Each rear landing leg of a heavy drone plugs into a round socket under the frame's corner. This part braces that socket sideways against the rear cross beam. Measure u from the socket's axis, inward and turned 13 degrees forward from the beam's line, and h up along that axis from the socket's mouth.

- Socket: 36 mm outside diameter, 6061 aluminium.
- Beam: 6061 box, 30 mm wide; its underside lies at h = 90 + 0.142 u, and its middle 16 mm forward of the socket's axis.
- The arm's hinge fills the corner between them: stay out above h = 75 for u under 22 mm, and above h = 80 for u under 28 mm.
- A full-load landing on one side puts 520 N on the foot, 108 mm outboard of the socket's top: 56 N m that pulls socket and beam apart.
- The frame is coated after assembly and washed daily.
- 800 a year.

The brace only pulls in its own plane, so a flat plate does the job: 4 mm 6061-T6, the same alloy as both neighbours, laser-cut and welded to them.

It runs from the socket's wall at u = 18 to u = 78 mm. It is welded on at 13 degrees to the beam: parallel to it, the plate would pass behind the beam's underside. One edge follows the socket for 62 mm, the other follows the sloping underside of the beam for 48 mm. The corner between them is cut away 12 mm wide, clear of the hinge.

The middle of the beam's edge lies 54 mm from the socket's axis, so 56 N m becomes about 1.04 kN. Over 48 x 4 mm that is 5.4 MPa, which leaves a wide reserve for impact and for metal softened by welding. The free edge runs straight between a 5 mm and a 6 mm land, since the material outside that line would carry little.

The part in CadQuery (millimetres):

```python
"""Rear gusset."""

import cadquery as cq

SIDES = (1, -1)
UP = (0, 0, 1)
FRAME_CENTRE, FRAME_PITCH = (0, -8, 600), 12
BEAM_H = 60
FRAME = cq.Location(FRAME_CENTRE, (FRAME_PITCH, 0, 0))
SKID_D = 26
SKID_X, SKID_LEAN, SKID_TOE, SOCKET_TILT = 266, 9.6, 1.9, 6
SOCKET_MOUTH = {-1: (-310, 402, 0), 1: (311, 542, 0)}
SOCKET_D = 36
GUSSET_T, GUSSET_REACH, GUSSET_TURN = 4, {-1: 56, 1: 78}, {-1: -30, 1: 14}


def turn(x, y, z): return cq.Location((0, 0, 0), (x, y, z))


def spot(place, *p): return (place * cq.Location(cq.Vector(*p))).toTuple()[0]


def heading(place, *v): return (cq.Vector(spot(place, *v)) - cq.Vector(spot(place, 0, 0, 0))).toTuple()


def skid_at(sx): return cq.Location((sx * SKID_X, 0, SKID_D / 2), (0, 0, 90 - sx * SKID_TOE)) * turn(90 - sx * SKID_LEAN, 0, 0)


def socket_at(sx, sy): return skid_at(sx) * cq.Location(SOCKET_MOUTH[sy], (0, 0, SOCKET_TILT)) * turn(-90, 0, 0)


def gusset_at(sx, sy): return socket_at(sx, sy) * turn(0, 0, sx * (90 + GUSSET_TURN[sy])) * turn(90, 0, 0)


def plane_in(place, origin, normal):
    """A plane of the product, in the coordinates of a piece."""
    return cq.Plane(origin=spot(place.inverse, *origin), normal=heading(place.inverse, *normal))


def height_of(plane, x, y):
    """The z of a plane over a point."""
    n, o = plane.zDir, plane.origin
    return o.z - (n.x * (x - o.x) + n.y * (y - o.y)) / n.z


sy = 1

beam_plane = plane_in(gusset_at(1, sy) * turn(-90, 0, 0), spot(FRAME, 0, 0, -BEAM_H / 2), heading(FRAME, *UP))
top = lambda u: min(height_of(beam_plane, u, j * GUSSET_T / 2) for j in SIDES)
near, far, relief = SOCKET_D / 2, GUSSET_REACH[sy], 12
plate = (
    cq.Workplane("XY")
    .polyline([
        (near, 6),
        (near + 5, 6),
        (far, top(far) - 6),
        (far, top(far)),
        (near + relief, top(near + relief)),
        (near + relief, top(near) - relief),
        (near, top(near) - 2 * relief),
    ])
    .close()
    .extrude(GUSSET_T / 2, both=True)
)

result = plate
```
